Fitters climb to the press's rear deck by a fixed ladder on its left side. Design the ladder's rear rail; 24 a year are needed.

Heights are from the floor, distances from the rail's upright axis, which stands 150 mm off the press's wall. Five round steel rungs, 25 mm thick, arrive from the front at 1,635 mm and then every 300 mm. At 1,635 mm a 25 mm steel stay also arrives from the wall.

At the top the rail must turn in over the deck, whose surface is at 3,080 mm, and end square against a steel foot 190 mm from the axis. The foot's face is 60 mm wide and reaches up to 3,160 mm.

Assume one person with tools, 1.5 kN, standing right beside this rail. Hands grip it, often with oily gloves.

I bend the rail from one length of S235 pipe, 33.7 x 3.2 mm. It is easy to grip, welds to the steel rungs, stay and foot, and needs no mitred joint at the top, where hands pass and the bending is greatest.

In the worst case the whole 1.5 kN hangs from the foot, 190 mm away. That makes 285 N m. With a section modulus of 2,140 mm³ the pipe sees 133 N/mm², against a yield point of 235.

The bend has a radius of 80 mm on the axis, more than twice the pipe's diameter, so the pipe keeps its shape. The upper leg runs at 3,135 mm, clear of the deck's edge, and meets the foot within its height. Its top is only 72 mm above the deck, so the rail gives no hold to someone stepping off or back on. Run higher, this rail and the front one would leave only 336 mm between them, too little to walk through. I therefore ask the frame's designer for a grab rail on each side of the step-off, fixed to the frame at the deck's edge. Both must reach 4,180 mm, which is 1,100 mm above the deck, and stand at least 500 mm apart in the clear. Nobody may climb before they are fitted.

The rungs sit in 25 mm holes drilled through the near wall only. The holes set their spacing before welding, and the rail's outer side stays smooth for the hand. The stay gets no hole. At 1,635 mm it would run into the rung's, as each takes 96° of the pipe and they stand only 90° apart, and less than half the wall would be left. I ask the stay's designer to hollow its end to the pipe's radius, 16.85 mm, with the tips 11.3 mm from the rail's axis. It then sits on the pipe's outside and is welded there all round. Its edge still reaches 2 mm over the rung's hole, where the two welds run together. The front rail takes the same stay, so I ask its designer to leave out the stay's hole there too. The lower end stops 50 mm below the first rung, which leaves room for a plug to close the pipe.

CAD program (build123d, mm):

```python
"""Rear ladder rail."""

from build123d import *

LADDER_X = -1200
LADDER_Z = (1585, 3135)
LADDER_END_X = -1010
RAIL_D, RAIL_WALL, RAIL_BEND = 33.7, 3.2, 80
RAIL_RUN = [(0, 0, LADDER_Z[0]), (0, 0, LADDER_Z[1]), (LADDER_END_X - LADDER_X, 0, LADDER_Z[1])]
RUNG_D = 25
RUNG_PITCH = 300
RUNGS = 5
FIRST_RUNG_Z = 1635
PIPE_D, PIPE_WALL, PIPE_BEND = 28, 3, 56  # defaults of make_pipe; the rail gives its own sizes
CUT = Mode.SUBTRACT
WAY = {"+x": (1, 0, 0), "-x": (-1, 0, 0), "+y": (0, 1, 0), "-y": (0, -1, 0), "+z": (0, 0, 1), "-z": (0, 0, -1)}


def across(axis, station):
    return {"x": Plane.YZ.offset(station), "y": Plane.XZ.offset(-station), "z": Plane.XY.offset(station)}[axis]


def facing(way, station, places):
    """Locations on a face, each with its z axis pointing that way."""
    return [Plane(across(way[1], station).from_local_coords(p), x_dir=(0, 1, 0) if way[1] == "x" else (1, 0, 0), z_dir=WAY[way]).location for p in places]


def boss(axis, span, diameter, places=((0, 0),), mode=Mode.ADD):
    with Locations(*facing("+" + axis, sum(span) / 2, places)):
        Cylinder(diameter / 2, abs(span[1] - span[0]), mode=mode)


def bore(axis, span, diameter, places=((0, 0),)):
    boss(axis, span, diameter, places, CUT)


def make_pipe(corners, diameter=PIPE_D, wall=PIPE_WALL, bend=PIPE_BEND):
    with BuildPart() as pipe:
        with BuildLine() as path:
            FilletPolyline(*corners, radius=bend)
        with BuildSketch(Plane(corners[0], z_dir=Vector(corners[1]) - Vector(corners[0]))):
            Circle(diameter / 2)
            Circle(diameter / 2 - wall, mode=CUT)
        sweep(path=path.wire())
    return pipe.part


side = -1

with BuildPart() as rail:
    add(make_pipe(RAIL_RUN, RAIL_D, RAIL_WALL, RAIL_BEND))
    bore("y", (0, side * RAIL_D), RUNG_D, [(0, FIRST_RUNG_Z + k * RUNG_PITCH) for k in range(RUNGS)])
    # The stay is welded to the outside: a hole for it would run into the first rung's.

result = rail.part
```
